To release a tool, a push rod reaches into the open tail of a spindle's shaft. The part wanted guides this rod and seats its return spring. Distances are from a step in the surrounding manifold, which faces rearwards.
- Manifold: 39 mm bore in front of the step, 44 mm behind it. A cylinder spigot closes the 44 mm bore 3 mm behind the step.
- Rod: stainless steel, 7.92 mm across. Its tip is 71.55 mm in front of the step, inside the shaft's 10.2 mm bore, and must never touch it. The shaft turns at 300,000 rpm.
- Rod head: 15 mm across, 3 mm long, with a 0.5 mm shim behind it that ends level with the spigot. It moves 1 mm forwards.
- Spring: 16 mm outside, 22 mm long in front of the head, 290 N; 322 N at full stroke.
- Motor leads and splices pass outside; stay within 24 mm across there.
- 1.5 million strokes. Build rate: 1,500 spindles a year, one guide in each.

The long reach of the rod sets the bearing length. A bore of 8 mm gives 0.08 mm of play; over 12 mm of guidance this lets the tip, 37 mm further on, wander by 0.04 + 37 × 0.08 / 12 = 0.29 mm. The shaft's bore leaves 1.14 mm, so they stay apart.

Behind the bearing a 17 mm pocket holds the 16 mm spring, the head and the shim. Its floor is the spring's seat. Outside, the guide is 21 mm across, which keeps 2 mm of wall round the pocket and leaves 9 mm to the manifold for leads.

A flange, 43.92 mm across and 2.92 mm thick, drops into the 3 mm space behind the step, so the guide needs no screws. The spring holds it forwards on the step with at most 322 N over 320 mm², about 1 MPa.

Such loads suit aluminium, which saves mass, but the steel rod would wear a bare bore over 1.5 million strokes. So the guide is hard-anodised, and its sizes hold over the coat. Everything is round about one axis, so the guide is turned.

The model, in build123d:

```python
"""Rod guide. z runs rearwards from its front end; the manifold's step is at z = 34.5."""

from build123d import *

COATED_FIT = 0.08  # the anodised flange's play in the manifold, across and along
LEAD_IN = 0.8
BORE = 44
ROD_D = 8
ROD_HEAD_L = 3
ROD_SHIM_T = 0.5
RETURN_L = 22
GUIDE_D, GUIDE_BEARING_L, GUIDE_POCKET, GUIDE_FLANGE = 21, 12, 17, 3
GUIDE_L = GUIDE_BEARING_L + RETURN_L + ROD_HEAD_L + ROD_SHIM_T


def boss(d, z0, z1, mode=Mode.ADD):
    with Locations((0, 0, (z0 + z1) / 2)):
        Cylinder(d / 2, abs(z1 - z0), mode=mode)


def bore(d, z0, z1):
    boss(d, z0, z1, Mode.SUBTRACT)


def rim(d, *heights):
    """The round edges of that diameter about the axis, at those heights."""
    return [e for e in edges().filter_by(GeomType.CIRCLE) for z in heights
            if abs(2 * e.radius - d) < 1e-3 and (e.arc_center - Vector(0, 0, z)).length < 1e-3]


with BuildPart() as guide:
    boss(GUIDE_D, 0, GUIDE_L - GUIDE_FLANGE)
    boss(BORE - COATED_FIT, GUIDE_L - GUIDE_FLANGE, GUIDE_L - COATED_FIT)
    bore(ROD_D, 0, GUIDE_L)
    bore(GUIDE_POCKET, GUIDE_BEARING_L, GUIDE_L)
    chamfer(rim(GUIDE_D, 0), LEAD_IN)

result = guide.part
```
